The processor on a small aircraft's computer board must be cooled without a fan.

- The package is 22 x 16 mm, with a flat top 2 mm above the board. The whole board draws 7 W; assume that most of it leaves here.
- From the package's centre, USB sockets start 19 mm away at both ends of its long axis. Across it, a wireless card's edge is 13 mm away on one side and a power connector 14 mm away on the other.
- Overhead, 50 mm is free.
- In flight the rotors stir the air; on the bench it is still.
- Nothing on the board offers a screw hole for it.
- Every gram is lifted, so aim for less than 15 g.
- 100 a year, with no tooling of our own.

Seven watts on a 3.5 cm² package needs far more surface, in a room 38 mm long and 27 mm wide. Four angles bent from 0.8 mm aluminium sheet, glued side by side on a 1 mm plate with thermal adhesive, give that. Any sheet shop folds them on its press brake, so we need no tooling of our own.

The piece is 32 mm long, which leaves 3 mm to the sockets at each end, and 20 mm wide, which leaves 3 mm to the wireless card. The flat base, 1.8 mm thick with the angles' feet, spreads the heat beyond the package and gives a plain face for thermal adhesive, since there are no screw holes.

Each angle is 40 mm high with a 5 mm foot, which makes four fins with gaps of 4.2 mm. The whole is 41 mm high, and 50 mm is free. The exposed outline is some 337 mm round; times 32 mm that is 108 cm², thirty times the package's top. The mass is 14 g.

Cooling in still air on the bench is the harder case, and it sets the height. A sawn profile with six fins 11 mm high would be simpler, but has only 50 cm². If 5 of the 7 W leave here, that at some 8 W/m²K runs 125 K above the room, and such a processor bears only about 90 °C.

With 108 cm² the rise is some 58 K, which makes 83 °C in a room at 25 °C. The 7 K left would be used up if 5.6 W left here, so the piece has to be tested in still air. Plate and angles are black anodised before gluing, since bare aluminium radiates little heat.

CAD program (FreeCAD, mm):

```python
"""Heat sink."""

import FreeCAD as App
import Part
from FreeCAD import Vector

# Four bent angles glued on a 1 mm plate, drawn as one piece with sharp bends; the base is the plate and the angles' feet
SINK_L, SINK_W, SINK_BASE, SINK_H, SINK_FIN, SINK_FINS = 32, 20, 1.8, 41, 0.8, 4


def sink_profile():
    pitch, points = SINK_W / SINK_FINS, [(-SINK_W / 2, 0), (SINK_W / 2, 0)]
    for k in range(SINK_FINS):
        y = SINK_W / 2 - k * pitch
        points += [(y, SINK_BASE), (y, SINK_H), (y - SINK_FIN, SINK_H), (y - SINK_FIN, SINK_BASE)]
    return points[:2] + points[3:] + [(-SINK_W / 2, SINK_BASE)]  # the last foot ends at the plate's edge


points = [Vector(-SINK_L / 2, y, z) for y, z in sink_profile()]
sink = Part.Face(Part.makePolygon(points + points[:1])).extrude(Vector(SINK_L, 0, 0))

result = sink
Part.show(result)
```
